The 2 mm deck of a small radio-controlled hovercraft needs a stiff edge underneath that also holds the skirt's outer hem. Measured from the lift fan's axis on the centreline, the deck has a nose of 310 mm radius, straight sides to 572 mm aft, then corners cut at 35° to a stern at 690 mm that is 283 mm wide. The foam hull below the deck starts 18 mm inside this outline. Forty M3 screws pass down through deck and edge, on a line 8 mm inside the outline, into a clamp strip under the hem, which pulls with about 19 N per metre. At 682 mm aft, two 6 mm dowels of the propeller housing enter 122.2 mm either side of the centreline, and two 2.9 mm tapping screws of the steering servo's mount 10 mm either side. It gets splashed. Five are needed a year.

The part has to turn a thin, floppy sheet into an edge that takes screws, so I make it a closed ring of plywood 15 mm thick, routed in one piece and painted. One piece has no joints to open at the cut corners.

It is 16 mm wide. That puts the screw line in the middle, with 6.3 mm of wood on each side of a 3.4 mm hole, and leaves 2 mm to the foam hull. The hem's pull is small; the width comes from the holes. The 6 mm dowel holes still have 5 mm on each side.

The housing's dowels go into through holes and the servo mount's screws into 2.1 mm pilots, so wood holds both well below the 2 mm deck. The four inside corners at the stern are rounded to 11 mm, which a router cuts in passing. The outside follows the deck exactly, so the two can be glued edge to edge.

CAD program (OpenSCAD, mm):

```openscad
// Rim.

$fn = 96;

M3_CLEAR = 3.4;
PILOT = 2.1;
DOWEL_D = 6;
NOSE_R = 310;
SIDE_END = 572;
STERN_Y = 690;
QUARTER_ANGLE = 35;
RIM_W = 16;
RIM_T = 15;
QUARTER_L = (STERN_Y - SIDE_END) / sin(QUARTER_ANGLE);
STERN_X = NOSE_R - QUARTER_L * cos(QUARTER_ANGLE);
CELL_R = 11;
SKIN_T = 1.5;
GORES = 14;
GORE_ANGLE = 180 / (GORES + 1);
OUTER_HEM = RIM_W / 2;
SIDE_SCREWS = [for (k = [0:7]) 28 + 69 * k];
QUARTER_SCREWS = [58, 110, 162];
STERN_SCREWS = [32, 96];
HOUSE_Y = 545;
HOUSE_L = 270;
MOUTH_W = 290;
OUTLET_W = 230;
FRAME_T = 12;
PANEL_T = FRAME_T + 2 * SKIN_T;
TAPER = atan((MOUTH_W - OUTLET_W) / 2 / HOUSE_L);
WALL_X = (MOUTH_W + OUTLET_W) / 4 - PANEL_T / 2 / cos(TAPER);
WALL_Y = HOUSE_Y + HOUSE_L / 2;
MIDDLE_DOWEL = 2;  // along the wall from its middle
TONGUE_SCREW_X = 10;
TONGUE_SCREW_Y = STERN_Y - OUTER_HEM;
NOSE_FN = 360;

// The shoulders and stern corners of the deck's outline, drawn in by inset.
function corners(inset) =
    let (
        x = NOSE_R - inset,
        stern = STERN_Y - inset,
        shoulder = SIDE_END - inset * tan((90 - QUARTER_ANGLE) / 2),
        corner = STERN_X - inset * tan(QUARTER_ANGLE / 2)
    )
    [[x, shoulder], [corner, stern], [-corner, stern], [-x, shoulder]];

module both_sides() {
    children();
    mirror([1, 0]) children();
}

// The deck's outline.
module plan() {
    hull() {
        circle(r = NOSE_R, $fn = NOSE_FN);
        polygon(corners(0));
    }
}

// The inside of the rim, with rounded corners.
module opening() {
    hull() {
        circle(r = NOSE_R - RIM_W, $fn = NOSE_FN);
        for (p = corners(RIM_W + CELL_R))
            translate(p) circle(r = CELL_R);
    }
}

// The screws of the bag's outer hem, on one side.
module hem_holes() {
    for (k = [1:floor(GORES / 2)])
        rotate(-GORE_ANGLE * k)
            translate([NOSE_R - OUTER_HEM, 0]) circle(d = M3_CLEAR);
    for (s = SIDE_SCREWS)
        translate([NOSE_R - OUTER_HEM, s]) circle(d = M3_CLEAR);
    translate([NOSE_R, SIDE_END]) rotate(90 - QUARTER_ANGLE)
        for (s = QUARTER_SCREWS)
            translate([-OUTER_HEM, s]) circle(d = M3_CLEAR);
    for (s = STERN_SCREWS)
        translate([s, STERN_Y - OUTER_HEM]) circle(d = M3_CLEAR);
}

module rim() {
    linear_extrude(height = RIM_T)
        difference() {
            plan();
            opening();
            both_sides() {
                hem_holes();
                translate([WALL_X, WALL_Y]) rotate(TAPER)
                    translate([0, MIDDLE_DOWEL]) circle(d = DOWEL_D);
                translate([TONGUE_SCREW_X, TONGUE_SCREW_Y]) circle(d = PILOT);
            }
        }
}

// both_sides() takes all of its children together.
rim();
```
